A sliding aluminium deck in our pipetting robot is carried only at its two ends, 600 mm apart. When the head comes down on a tip tray it can press with 200 N near mid-span. We need a support under that spot, one per machine, 150 a year.

Take the spot on the tray floor as datum, y towards the back. The deck's flat underside runs 15 mm above the floor and slides over the spot in y. At both working positions it is solid from y = −28 to −7 mm; behind that it has an open window. The floor offers two M3 threads, 6 mm deep, at x = ±7 mm, y = 0.

The unloaded deck must run clear. Loaded, it may sink 0.5 mm before it is caught. It must not be scratched. Expect spilled liquids and ethanol wipes.

The deck has to pass freely and still be caught within 0.5 mm, so the block is 14.7 mm high and leaves 0.3 mm.

I mill it from acetal. It slides dry on the deck without scratching it and stands water and ethanol. At 150 a year a mould would not pay.

The block is 29 x 36 mm. At the working positions only the strip from y = −18 to −7 mm lies under solid deck, about 300 mm². With 200 N that is 0.7 MPa, which acetal carries easily. The 5 mm corner radii suit the cutter and leave no sharp corners.

Two M3 cap screws hold it. Their heads seat 7 mm above the floor in deep counterbores, so they end 4.7 mm below the top and can never touch the deck. Screws 12 mm long then reach 5 mm into the threads.

The part in OpenSCAD (millimetres):

```openscad
// Deck rest.

$fn = 96;

BOTH = [-1, 1];
CLEARANCE = 3.4;  // M3
CAP_HEAD = 5.5;   // M3
TRAY_Z = 27;
DECK_T = 10;
LOWER_Z = 52;
eps = 0.01;

// Cap screws: where their heads seat
REST_SCREWS = [for (s = BOTH) [s * 7, 0, 7]];
SCREW_LENGTH = 12;

// A box centred in x and y that stands on z = 0, its upright edges rounded to r.
module block(x, y, z, r) {
    linear_extrude(z)
        offset(r)
            square([x - 2 * r, y - 2 * r], center = true);
}

// A cylinder between two heights.
module rod(d, z0, z1) {
    translate([0, 0, z0])
        cylinder(d = d, h = z1 - z0);
}

// Clearance holes with their counterbores, for heads that seat so deep.
module clear_for(places, sunk) {
    for (p = places)
        translate(p) {
            rod(CLEARANCE, -SCREW_LENGTH, eps);
            rod(CAP_HEAD + 0.5, 0, sunk);
        }
}

difference() {
    block(29, 36, LOWER_Z - DECK_T - TRAY_Z - 0.3, r = 5);
    clear_for(REST_SCREWS, sunk = 8);
}
```
